Design the piece that lies between screw heads and casting in the two largest joints of a robot arm. Each joint carries its torque, up to 459 N m at peak, by friction under twelve M5 class 12.9 screws. The casting there is an aluminium plate 10 mm thick.

Measured from the joint axis, with angles from the first screw:
- Screws: radius 36 mm, every 30°, heads 8.5 mm across, about 9.5 kN each.
- Two 5 mm dowels at radius 36 mm, at +75° and −75°. They end 0.5 mm below the casting's face and must not creep out.
- Three M5 oil plugs at radius 36 mm, at 105°, 135° and 255°, in one of the two joints. They are removed with the screws in place.
- The piece lies in a round well of 82 mm. In one joint a tube flange of 54 mm sits in the middle.

3,000 a year, one design for both joints.

A bare M5 head bears on the 33 mm² between its 8.5 mm rim and a 5.5 mm hole: 9,500 / 33 = 288 MPa. Cast aluminium would yield and the preload would fade. A steel ring takes that pressure and spreads it. Its face is about 2,400 mm², so twelve screws press on the casting with 48 MPa on average.

C45 sheet of 3.04 mm is hard enough under the heads. The ring is flat, so it is laser cut, then zinc plated.

The outside is 81.5 mm, which drops into the 82 mm well. The 56 mm bore clears the tube flange by 1 mm all round.

Twelve 5.5 mm holes take the screws, and three more let the oil plugs through. There are none at ±75°, so solid ring shuts the dowels in. Neighbouring holes 15° apart leave 9.4 − 5.5 = 3.9 mm of steel. The joint without oil ports uses the same ring, but nothing there sets its turn: in five of the twelve positions that the screws allow, an oil hole lies over a dowel and lets it creep out. A second ring without oil holes would end that, but both joints share one design. So the assembly instructions have the fitter turn the ring until neither dowel shows through a hole, before the screws go in; seven positions serve. The three oil holes stay open to view, so he or she looks through them again after the last screw.

The part in CadQuery (millimetres):

```python
"""Shoulder clamp ring."""

import math
import cadquery as cq

SHEET = 3.04
CLEAR = {3: 3.4, 4: 4.5, 5: 5.5, 6: 6.6, 8: 9}


def ring(pcd, count, start=0):
    turns = [math.radians(start + 360 * k / count) for k in range(count)]
    return [(pcd / 2 * math.cos(t), pcd / 2 * math.sin(t)) for t in turns]


out_pcd, out_bolts, out_bolt = 72, 12, 5
OIL_PORTS, OIL_PLUG = {"fill and vent": 255, "level": 135, "drain": 105}, (5, 6)


def oil_ports(pcd):
    """Places of the oil plugs at the brief's angles."""
    return [ring(pcd, 1, turn)[0] for turn in OIL_PORTS.values()]


bore, outside = 56, 81.5
washer = (
    cq.Workplane("XY")
    .circle(outside / 2)
    .circle(bore / 2)
    .extrude(SHEET)
)
washer = washer.cut(
    cq.Workplane("XY")
    .pushPoints(ring(out_pcd, out_bolts))
    .circle(CLEAR[out_bolt] / 2)
    .pushPoints(oil_ports(out_pcd))  # in the joint without ports, the fitter turns these clear of the dowels
    .circle(CLEAR[OIL_PLUG[0]] / 2)
    .extrude(SHEET)
)

result = washer
```
